Each wheel of a small robot car has a gearmotor that must hang under the deck. Design the piece that joins them, one design for all four corners, 4,000 a year.

Datum: the deck's underside, midway between two M3 deck screws 30 mm apart.

- The screws come from above and end 5.2 below the datum.
- The gearbox's mounting face stands 5 outboard of the screw line, with the gearbox inboard of it.
- Its shaft (5.4 dia) is 17.2 down and 9 to one side of the middle; left and right corners need opposite sides.
- Two M3 through-holes lie 20.5 from the shaft, toward the middle and past it, 8.75 above and below shaft height. A 4 mm peg lies 11 from the shaft on the same line.
- The wheel's 8.6 mm hub ends 6.7 outboard of the screw line.
- Nothing may hang lower than 34.
- Load: 18 N upward, 22.5 outboard of the screw line.

An angle of 1 mm mild steel does this: a flange under the deck and a leg for the gearbox, punched flat, folded once with a 1 mm inside radius and powder coated.

The load gives 18 × 22.5 = 405 N mm at the screw line, where two 4.25 mm holes leave 31.5 mm of the 40 mm flange: 77 MPa. One millimetre also leaves 0.7 between the leg and the hub.

To serve every corner, the leg is symmetric about its middle. It has four 3.5 mm holes, two of them used at a time, and one 7 mm slot with its end centres 9 either side, which passes the shaft and the peg whichever way the gearbox faces. The leg is 30 deep, so 2.3 mm of metal stays below the lower holes. The flange's two holes are for M3 clinch nuts: pupils can drive the deck screws from above without holding a nut over the gearbox. They are 4.25 (+0.08, never under), as the nut's shank may measure 4.22 and would jam in a 4.2 hole, and they must stay free of powder. Free corners are rounded to R3.

The part in build123d (millimetres):

```python
"""Motor bracket. Origin: on top of the flange, between its two screws; the leg hangs at +x."""

from build123d import *

SIDES = (1, -1)
TYRE_D = 65
AXLE_Z = TYRE_D / 2
DECK_T = 0.8
DECK_TOP = 50.5
FIXING_HOLE = 3.5
BRACKET_PITCH = 30
BRACKET_L, BRACKET_H, BRACKET_T, BRACKET_BEND, BRACKET_R = 40, 30, 1, 1, 3
BRACKET_IN, BRACKET_OUT = 10, 5  # from the screws to the flange's edge, and to the leg
AXLE_OFFSET = 9  # from the bracket's middle; its holes are symmetric, so one bracket serves all four corners
CLINCH_HOLE, SHAFT_SLOT = 4.25, 7  # for M3 self-clinching nuts (+0.08, never under), and for the gearbox's shaft and peg
BRACKET_TOP = DECK_TOP - DECK_T
MOUNT_X = -20.5
MOUNT_PITCH = 17.5


def both_sides(places):
    return [(side * x, y) for x, y in places for side in SIDES]


LEG_HOLES = both_sides([(MOUNT_X + AXLE_OFFSET, side * MOUNT_PITCH / 2) for side in SIDES])  # along the bracket, and up from the axle

out = BRACKET_OUT + BRACKET_T
with BuildPart() as bracket:
    with BuildSketch(Plane.XZ) as angle:
        Polygon((-BRACKET_IN, 0), (-BRACKET_IN, -BRACKET_T), (BRACKET_OUT, -BRACKET_T), (BRACKET_OUT, -BRACKET_H), (out, -BRACKET_H), (out, 0), align=None)
        fillet(angle.vertices().sort_by_distance((out, 0, 0))[0], BRACKET_BEND + BRACKET_T)
        fillet(angle.vertices().sort_by_distance((BRACKET_OUT, -BRACKET_T, 0))[0], BRACKET_BEND)
    extrude(amount=BRACKET_L / 2, both=True)
    fillet(bracket.edges().filter_by(Axis.X).group_by(Axis.Z)[0] + bracket.edges().filter_by(Axis.Z).group_by(Axis.X)[0], BRACKET_R)
    with BuildSketch(Plane.YZ.offset(BRACKET_OUT)):
        with Locations((0, AXLE_Z - BRACKET_TOP)):
            SlotCenterToCenter(2 * AXLE_OFFSET, SHAFT_SLOT)  # passes the gearbox's shaft and peg
            with Locations(*LEG_HOLES):
                Circle(FIXING_HOLE / 2)
    extrude(amount=BRACKET_T, mode=Mode.SUBTRACT)
    with GridLocations(0, BRACKET_PITCH, 1, 2):
        Hole(CLINCH_HOLE / 2, BRACKET_T)

result = bracket.part
```
